In the feet of a toy robot, two identical gears pass the drive at equal speed between upright 2 mm knurled steel shafts 20 mm apart, at 240 rpm and up to 20 mN·m. Above the bearing face that each gear stands on, the lid is at 5.1 mm; beside one of the shafts, at 12.3 mm, a 9-tooth pinion of module 0.5 drives the gear 40 to 9 from 0.1 to 2.6 mm up, and above that pinion a wheel of 9.5 mm radius reaches in over the gear. The box is greased, and with two in each toy the yearly need is 400,000.

Equal gears of module 0.5 on 20 mm centres have 40 teeth, and that also gives the ratio to the 9-tooth pinion. One moulding then serves both shafts.

The teeth are 2 mm wide, which keeps them under the wheel that reaches across. The tooth load is 20 mN·m / 10 mm = 2 N, about 5 MPa at the root, so a wider gear would gain nothing.

A 2 mm width is short for a press fit, so a hub continues to 4.6 mm and leaves 0.5 mm of float under the lid. The hub can't be fat: the overhead wheel comes within 12.3 − 9.5 = 2.8 mm of the shaft, and the hub's radius of 2.4 mm clears it by 0.4 mm.

Acetal grips the knurl through a 1.95 mm bore and runs against the bearing faces without washers. The gaps between teeth are cut 0.1 mm deeper than standard, because the pinion stands that much closer.

CAD program (CadQuery, mm):

```python
"""Spur gear."""

import math
import cadquery as cq

MODULE, BACKLASH, PRESSURE_ANGLE = 0.5, 0.05, 20
MESH_PLAY = 0.1  # the idler stands closer by the play that its load takes up; each mesh keeps a contact ratio over 1.05
SPUR_TEETH = 40
PRESS_BORE = 1.95
SPUR_T = 2


def bore(d, length, lead=0.3):
    """A hole with a lead-in at each end."""
    r = d / 2
    profile = [(0, 0), (r + lead, 0), (r, lead), (r, length - lead), (r + lead, length), (0, length)]
    return cq.Workplane("XZ").polyline(profile).close().revolve(360, (0, 0, 0), (0, 1, 0))


def gear_profile(teeth):
    """An involute gear with a tooth on +x."""
    angle = math.radians(PRESSURE_ANGLE)
    pitch = MODULE * teeth / 2
    base, root, tip = pitch * math.cos(angle), pitch - 1.25 * MODULE - MESH_PLAY, pitch + MODULE

    def involute(a):
        return math.tan(a) - a

    def half(r):
        return (math.pi / 2 - BACKLASH / MODULE) / teeth + involute(angle) - involute(math.acos(min(base / r, 1)))

    def at(r, way, k):
        a = 2 * math.pi * k / teeth + way * half(r)
        return r * math.cos(a), r * math.sin(a)

    start = max(base, root)
    radii = [start + (tip - start) * f for f in (0, 0.12, 0.35, 0.65, 1)]
    profile = cq.Workplane("XY").moveTo(*at(start, -1, 0))
    for k in range(teeth):
        profile = (
            profile.spline([at(r, -1, k) for r in radii[1:]], includeCurrent=True)
            .lineTo(*at(tip, 1, k))
            .spline([at(r, 1, k) for r in radii[-2::-1]], includeCurrent=True)
        )
        if root < base:
            profile = profile.lineTo(*at(root, 1, k)).lineTo(*at(root, -1, k + 1))
        profile = profile.lineTo(*at(start, -1, k + 1))
    return profile.close()


teeth = SPUR_TEETH
width = SPUR_T
hub_d = 4.8
length = 4.6

hub = cq.Workplane("XY", origin=(0, 0, width)).circle(hub_d / 2).extrude(length - width)

result = gear_profile(teeth).extrude(width).union(hub).cut(bore(PRESS_BORE, length))
```
